- The left foot of a walking robot that weighs up to 1.1 kg with props and must balance and kick on one leg.
- Datum: the ankle roll axis is x (forward), y points outward, z up; x = 0 lies under the ankle pitch axis.
- It carries the ankle servo: underside at z -12, with 1.6 mm pilots at x -6 and 14, y -3 and 16, for 2 mm tapping screws 6 mm long with heads 1.7 mm high.
- The leg rolls ±30° above it; keep below z 0.
- The servo fills x -8.5 to 16.5 and y -12 to 24. The leg's fork hangs in front of it and behind it: at x 16.5 to 22 and -14 to -8.5, y -11 to 13 must stay free down to z -9.3. The fork's screws are driven along x, from the front down to z -6.3 and from behind at z 0.
- The right foot's axis is 40 mm away when both legs stand upright, and the feet mustn't touch.
- Ground no lower than z -20.
- Worst load: the whole 11 N on the toe edge. Smooth desks, dry rooms.
- 6,000 a year.

Balance wants a wide sole, and the other foot limits it on the inside. Inward it reaches 16.5 mm, which leaves 7 mm between the feet. Outward it can go to 33.5 mm. It runs from 28 mm behind the ankle to 55 mm ahead, 83 × 50 mm in all.

The foot is a tray in ABS, injection moulded. The floor is 2.5 mm thick and weakest at the two front windows, where 28 mm of width is left. With 11 N on the toe, 36 mm away, it sees 11 × 36 / (28 × 2.5² / 6) = 14 MPa. A 2 mm floor would see 21.

Four short posts carry the servo 2.5 mm above the floor, which puts the ground at z -17. The screws come from below and clamp 2 mm. Their heads sit in wells 3 mm deep, so they stay 1.3 mm off the desk. The toe corners are cut by 7.5 mm and the heel corners by 3.

The model, in FreeCAD:

```python
"""Left foot."""

import math

import FreeCAD as App
import Part
from FreeCAD import Vector

ANKLE_AHEAD = 4
SOLE = 17  # below the ankle roll axis
WALL = 2
STEEP = 1
VENT = (7.2, 2.6)
CLEAR = 2.2
WELL = 4.4
FLANK = 12
MOUNT_X = (-3, 16)
MOUNT_Z = 10
HEEL, TOE, FOOT_IN, FOOT_OUT, FOOT_FLOOR = -28, 55, -16.5, 33.5, 2.5  # y from the ankle roll axis
HEEL_CUT, TOE_CUT = 3, 7.5
FOOT_SCREWS = [(ANKLE_AHEAD + s * MOUNT_Z, y) for y in MOUNT_X for s in (-1, 1)]
FOOT_RIM = [(-29, -2), (-24, -2), (-23, -13.5), (-12.5, -13.5), (-12, -3.5), (-10.5, -2), (15.5, -2), (17, -3.5), (17.5, -13.5),
            (26.5, -13.5), (27, -3.5), (28.5, -2), (37, -2), (46.5, -8.5), (48, -13.5), (56, -13.5)]
HEEL_WALL = -9
FOOT_VENTS = [(x, y) for x in (39, 44.3) for y in (-1, 18)]
FOOT_WINDOWS, FOOT_WINDOW = [(x, y) for x in (-17, 21.5) for y in (-0.5, 17.5)], (5, 11)
TUBE_D = 7.6
FAR = 100


def polygon(points):
    return Part.makePolygon(points + points[:1])


def circles(d, spots, start, end):
    return [Part.makeCylinder(d / 2, end - start, Vector(x, y, start)) for x, y in spots]


def rectangles(w, h, spots, start, end, radius=0):
    boxes = []
    for x, y in spots:
        box = Part.makeBox(w, h, end - start, Vector(x - w / 2, y - h / 2, start))
        if radius:
            box = box.makeFillet(radius, [e for e in box.Edges if e.BoundBox.ZLength > 1])
        boxes.append(box)
    return boxes


def cut_corners(u0, u1, v0, v1, first, second):
    """A rectangle whose corners are cut by first at u0 and by second at u1."""
    return [(u0, v0 + first), (u0 + first, v0), (u1 - second, v0), (u1, v0 + second), (u1, v1 - second), (u1 - second, v1), (u0 + first, v1), (u0, v1 - first)]


def plan(inset, z):
    """The outline of the foot at height z, with every side moved in by inset."""
    less = inset * (2 - math.sqrt(2))
    points = cut_corners(HEEL + inset, TOE - inset, FOOT_IN + inset, FOOT_OUT - inset, HEEL_CUT - less, TOE_CUT - less)
    return polygon([Vector(x, y, z) for x, y in points])


def pad_plan(inset, start, end):
    """Extrudes the plan from start to end; its walls lean in toward the end."""
    lean = abs(end - start) * math.tan(math.radians(STEEP))
    return Part.makeLoft([plan(inset, start), plan(inset + lean, end)], True, True)


def make_left_foot():
    """About the ankle roll axis."""
    floor, top = FOOT_FLOOR - SOLE, FOOT_RIM[0][1]
    foot = pad_plan(0, -SOLE, top)
    foot = foot.cut(pad_plan(WALL + 0.1, top, floor))

    rim = [*FOOT_RIM, (FOOT_RIM[-1][0], -SOLE), (FOOT_RIM[0][0], -SOLE)]
    rim = Part.Face(polygon([Vector(x, -FAR, z) for x, z in rim]))
    foot = foot.common(rim.extrude(Vector(0, 2 * FAR, 0)))

    heel = [(FOOT_IN + 5, 0), (FOOT_IN + 7, HEEL_WALL), (FOOT_OUT - 7, HEEL_WALL), (FOOT_OUT - 5, 0)]
    heel = Part.Face(polygon([Vector(HEEL - 1, y, z) for y, z in heel]))
    foot = foot.cut(heel.extrude(Vector(5, 0, 0)))

    foot = foot.fuse(circles(TUBE_D, FOOT_SCREWS, floor, -FLANK)).removeSplitter()
    foot = foot.cut(circles(CLEAR, FOOT_SCREWS, -SOLE, -FLANK))
    foot = foot.cut(circles(WELL, FOOT_SCREWS, -SOLE, -FLANK - WALL))
    foot = foot.cut(rectangles(*VENT[::-1], FOOT_VENTS, -SOLE, floor) + rectangles(*FOOT_WINDOW, FOOT_WINDOWS, -SOLE, floor, radius=1.5))
    return foot.removeSplitter()


result = make_left_foot()
Part.show(result)
```
